This is the fixed end of a drone motor, 3,000 a year. Heights run from its mounting face; leads leave along +x.

- Arm: four M3 screws at 45° to +x on a 25 mm circle, entering 3 to 6 mm.
- Lower bearing: 15 x 5 mm at 0.5 to 5.5, stopped above on its outer ring only.
- Upper bearing: 13 x 5 mm at 18 to 23, free to slide at -20 °C, on a wave washer 12.6 x 10 mm, 0.8 high.
- A 7.7 mm spacer turns between them.
- Core: bore 18.00 to 18.055, from 9.65 to 21.55, with a 2 x 8 mm dowel half in it, 15° from +x, its foot at 13.2.
- Turning ring above: 47.4 mm across, from 8.7; no gap may pass a 1 mm probe.
- Lead sleeve: 11.1 wide, at 2.3 to 6.2. Resin covers the wiring up to 5.5.

Loads are 37 N upward through the lower bearing and 1.2 N m from the core. Keep it light.

One piece carries the seats of core and bearings, so no joint between the seats adds an error of its own. It is turned from 6061-T6 bar, milled and anodised.

The column is 17.97 mm, which leaves a bond line in the core's bore. The upper seat is 13.01 mm: frost closes it by 13 x 11e-6 x 40 = 0.006 mm and the bearing still slides. A rib with a 12 mm bore stops the lower bearing, and a lip with an 8.5 mm bore carries the wave washer and clears the spacer by 0.4 mm.

The floor is 4 mm thick for the M3 threads. Four kidney slots, later filled with resin, save about 1.5 g. A trough down to 2.3 mm lightens the floor and keys the potting. It leaves only 0.9 mm over the cone at its outer edge, where just the rim hangs on.

The rim ends at 8.0 mm, 0.7 mm under the ring. The lead notch is 12 mm wide.

The model, in CadQuery:

```python
"""Base."""

import math
import cadquery as cq

MOTOR_D = 47.4
FLAT_D = 31.5  # mounting face; a shallow cone runs from it to the rim
RIM_HEIGHT = 5.4
RIM_GROOVES = (1.4, 3.4)  # from the cone's edge to the middle of each groove
RIM_GROOVE_W = 0.8
RIM_GROOVE_DEPTH = 0.4
RIM_GAP = 0.7  # between the base and the turning ring; the cooling air enters here
EDGE = 0.2  # broken edges
LEAD_IN = 0.3
M3 = 3.0
M3_MOUTH = 3.4  # countersink on the tapped holes
BEARING_W = 5.0
LOWER_BEARING_D = 15.0
UPPER_BEARING_D = 13.0
LOWER_BEARING_Z = 0.5
LOWER_SEAT_D = LOWER_BEARING_D + 0.02  # the 696 locates the rotor, and is bonded in with retaining compound
UPPER_SEAT_D = UPPER_BEARING_D + 0.01  # G6: the 686 slides in it, in frost too
WAVE_HEIGHT = 0.8  # 1.18 when free; at 39 N/mm it preloads both bearings with 15 N
BASE_CONE = 2.6
BASE_TOP = BASE_CONE + RIM_HEIGHT
BASE_WALL = 1.3
BASE_FLOOR = 4.0  # the airframe's screws enter 3 to 6; nothing lies over their holes below 7
TROUGH_D, TROUGH_W, TROUGH_Z = 35.8, 4.2, 2.3  # lightens the floor and keys the resin
POCKET_X, POCKET_LENGTH = 11.5, 7.0  # sinks the solder joints to the trough's floor, in line with the notch
MOUNT_CIRCLE, MOUNT_HOLES, MOUNT_ANGLE = 25.0, 4, 45  # airframe pattern: 4 x M3 on 25
SLOT_CIRCLE, SLOT_W, SLOT_SPAN, SLOTS = 24.4, 5.6, 33, 4
SLOT_DEPTH = BASE_FLOOR + 0.3  # the cutter breaks through the floor
NOTCH_X, NOTCH_W, NOTCH_Z = 18.2, 12.0, 6.2
NOTCH_CORNER, NOTCH_FLOOR_R, NOTCH_EDGE = 2.2, 1.0, 0.3
STATOR_BORE = 18.0
COLUMN_D = STATOR_BORE - 0.03  # leaves the bond line, and centres the core within 0.05
COLUMN_TOP = 23.0
SHOULDER_D = 20.4  # the core stands on it
RIB_BORE = 12.0  # the rib between the bearings touches the 696's outer ring only
RIB_Z = LOWER_BEARING_Z + BEARING_W
UPPER_BEARING_Z = COLUMN_TOP - BEARING_W
RIB_TOP = UPPER_BEARING_Z - WAVE_HEIGHT
LIP_BORE, LIP_T = 8.5, 1.2  # seats the wave washer, and keeps the spacer in line until the shaft is in
KEY_SEAT_D = 2.1
KEY_Z = 13.2
RING_Z = BASE_TOP + RIM_GAP
RING_LENGTH = 14.7
MAGNET_LENGTH = 12.0
CAP_Z = RING_Z + RING_LENGTH
SPIGOT_LENGTH = 1.8
SPIGOT_Z = CAP_Z - SPIGOT_LENGTH
MAGNET_Z = SPIGOT_Z - MAGNET_LENGTH
FIRST_TOOTH = 15
SHEET_T, SHEETS = 0.35, 34
STACK = SHEETS * SHEET_T
STACK_Z = MAGNET_Z + (MAGNET_LENGTH - STACK) / 2


def rim_grooves(edge_z, way):
    return [edge_z + way * offset for offset in RIM_GROOVES]


def kidney():
    inner, outer = (SLOT_CIRCLE - SLOT_W) / 2, (SLOT_CIRCLE + SLOT_W) / 2
    c, s = math.cos(math.radians(SLOT_SPAN / 2)), math.sin(math.radians(SLOT_SPAN / 2))
    return (
        cq.Workplane("XY")
        .moveTo(outer * c, -outer * s)
        .threePointArc((outer, 0), (outer * c, outer * s))
        .tangentArcPoint((inner * c, inner * s), relative=False)
        .threePointArc((inner, 0), (inner * c, -inner * s))
        .tangentArcPoint((outer * c, -outer * s), relative=False)
        .close()
        .extrude(SLOT_DEPTH)
    )


def lead_way(x, length, height):
    """The body of the notch, or of the pocket behind it."""
    return (
        cq.Workplane("XY")
        .box(length, NOTCH_W, height, centered=(False, True, False))
        .edges("|Z")
        .fillet(NOTCH_CORNER)
        .translate((x, 0, 0))
    )


r, wall = MOTOR_D / 2, MOTOR_D / 2 - BASE_WALL
lower, upper, rib, lip, column = LOWER_SEAT_D / 2, UPPER_SEAT_D / 2, RIB_BORE / 2, LIP_BORE / 2, COLUMN_D / 2

base = (
    cq.Workplane("XZ")
    .polyline([
        (lower + LEAD_IN, 0), (FLAT_D / 2, 0), (r, BASE_CONE), (r, BASE_TOP - EDGE), (r - EDGE, BASE_TOP), (wall, BASE_TOP),
        (wall, BASE_FLOOR), (SHOULDER_D / 2, BASE_FLOOR), (SHOULDER_D / 2, STACK_Z), (column, STACK_Z),
        (column, COLUMN_TOP - LEAD_IN), (column - LEAD_IN, COLUMN_TOP), (upper + LEAD_IN, COLUMN_TOP), (upper, COLUMN_TOP - LEAD_IN),
        (upper, RIB_TOP), (lip, RIB_TOP), (lip, RIB_TOP - LIP_T), (rib, RIB_TOP - LIP_T), (rib, RIB_Z), (lower, RIB_Z),
        (lower, LEAD_IN),
    ])
    .close()
    .revolve(360, (0, 0, 0), (0, 1, 0))
)
grooves = (
    cq.Workplane("XZ")
    .pushPoints([(r, z) for z in rim_grooves(BASE_CONE, 1)])
    .rect(2 * RIM_GROOVE_DEPTH, RIM_GROOVE_W)
    .revolve(360, (0, 0, 0), (0, 1, 0))
)
trough = (
    cq.Workplane("XZ")
    .center(0, 0)
    .moveTo(TROUGH_D / 2, BASE_FLOOR)
    .rect(TROUGH_W, 2 * (BASE_FLOOR - TROUGH_Z))
    .revolve(360, (0, 0, 0), (0, 1, 0))
)
base = base.cut(grooves).cut(trough)

for i in range(SLOTS):
    base = base.cut(kidney().rotate((0, 0, 0), (0, 0, 1), i * 360 / SLOTS))
# the slots' mouths; the full circles of the mounting face have their centres on the axis
base = (
    base.faces("<Z")
    .edges()
    .filter(lambda e: math.hypot(e.Center().x, e.Center().y) > lower)
    .chamfer(EDGE)
)

base = base.cut(lead_way(POCKET_X, POCKET_LENGTH, BASE_FLOOR - TROUGH_Z).translate((0, 0, TROUGH_Z)))

base = (
    base.faces("<Z")
    .workplane(origin=(0, 0, 0))
    .polarArray(MOUNT_CIRCLE / 2, MOUNT_ANGLE, 360, MOUNT_HOLES)
    .cskHole(M3, M3_MOUTH, 90, depth=BASE_FLOOR)
)

notch = lead_way(NOTCH_X, r, NOTCH_Z).faces(">Z").edges().fillet(NOTCH_FLOOR_R)
base = base.cut(notch)
# the notch's edges on the shallow cone
base = (
    base.faces("%CONE")
    .sort(lambda f: f.Area())[-1]
    .edges()
    .filter(lambda e: NOTCH_X - EDGE < math.hypot(e.positionAt(0.5).x, e.positionAt(0.5).y) < r - EDGE)
    .chamfer(NOTCH_EDGE)
)

key_seat = (
    cq.Workplane("XY", origin=(0, 0, KEY_Z))
    .polarArray(STATOR_BORE / 2, FIRST_TOOTH, 360, 1)
    .circle(KEY_SEAT_D / 2)
    .extrude(COLUMN_TOP - KEY_Z)
)
base = base.cut(key_seat)

result = base
```
